Background: a robotic finger turns at its knuckle on a fixed 3 mm steel shaft, with one of these bearings in each cheek. Positions are measured outward from the finger's mid-plane.
- The fixed bracket's ear ends at 5.45 mm.
- The finger's aluminium cheek runs from 5.55 to 7.3 mm and has a 4.5 mm hole in a hub 9 mm across.
- A screw head 4 mm across, fixed to the shaft's end, begins at 7.88 mm.
- The bearing must also guide the finger sideways, so that aluminium rubs on neither ear nor screw.
- Motion: 78° at up to 63°/s, in dry rooms.
- With 15 N on the fingertip, each bearing carries about 180 N.
- Quantity: 4,800 a year.

At 4,800 a year this should be one short lathe cycle: turn, ream and part off from phosphor bronze bar.

The bore is 3.03 mm, for 0.03 mm of clearance on the shaft. The body is 4.52 mm across, a 0.02 mm press fit in the cheek. Pressing closes the bore by about 0.01 mm, so once both bearings are in their cheeks, the pair is reamed again in line to 3.03 mm. The body is 1.77 mm long and so stands 0.02 mm out of the cheek's inner face. The bronze meets the ear before the aluminium can, with 0.08 mm of play.

Outside, a flange 6 mm across and 0.5 mm thick ends at 7.8 mm, again 0.08 mm from the screw head and wider than it. The bore runs through the flange too, so the shaft bears on 2.27 mm. The pressure is 180 N / (3 × 2.27 mm²) = 26 MPa, which slow, greased bronze can bear.

CAD program (OpenSCAD, mm):

```openscad
// Knuckle bush. z = 0 is the cheek's outer face, 7.3 mm from the finger's mid-plane, and z runs inward.

$fn = 96;

LEAD_IN = 0.35;
SHAFT_FREE = 3.03;
KNUCKLE_BUSH_D = 4.5;
BUSH_FLANGE = [6, 0.5];  // diameter, thickness
PRESS = 0.02;
END_PLAY = 0.08;
FINGER_HALF = 7.3;
FINGER_EAR = 5.45;

// Pressed into its seat, lead-in first.
module bush(seat, bore, length, flange) {
    r = (seat + PRESS) / 2;
    inner = bore / 2;
    rotate_extrude()
        polygon([
            [inner, -flange[1]],
            [flange[0] / 2, -flange[1]],
            [flange[0] / 2, 0],
            [r, 0],
            [r, length - LEAD_IN],
            [r - 0.1, length],
            [inner, length]
        ]);
}

KNUCKLE_BUSH_L = FINGER_HALF - FINGER_EAR - END_PLAY;

bush(KNUCKLE_BUSH_D, SHAFT_FREE, KNUCKLE_BUSH_L, BUSH_FLANGE);
```
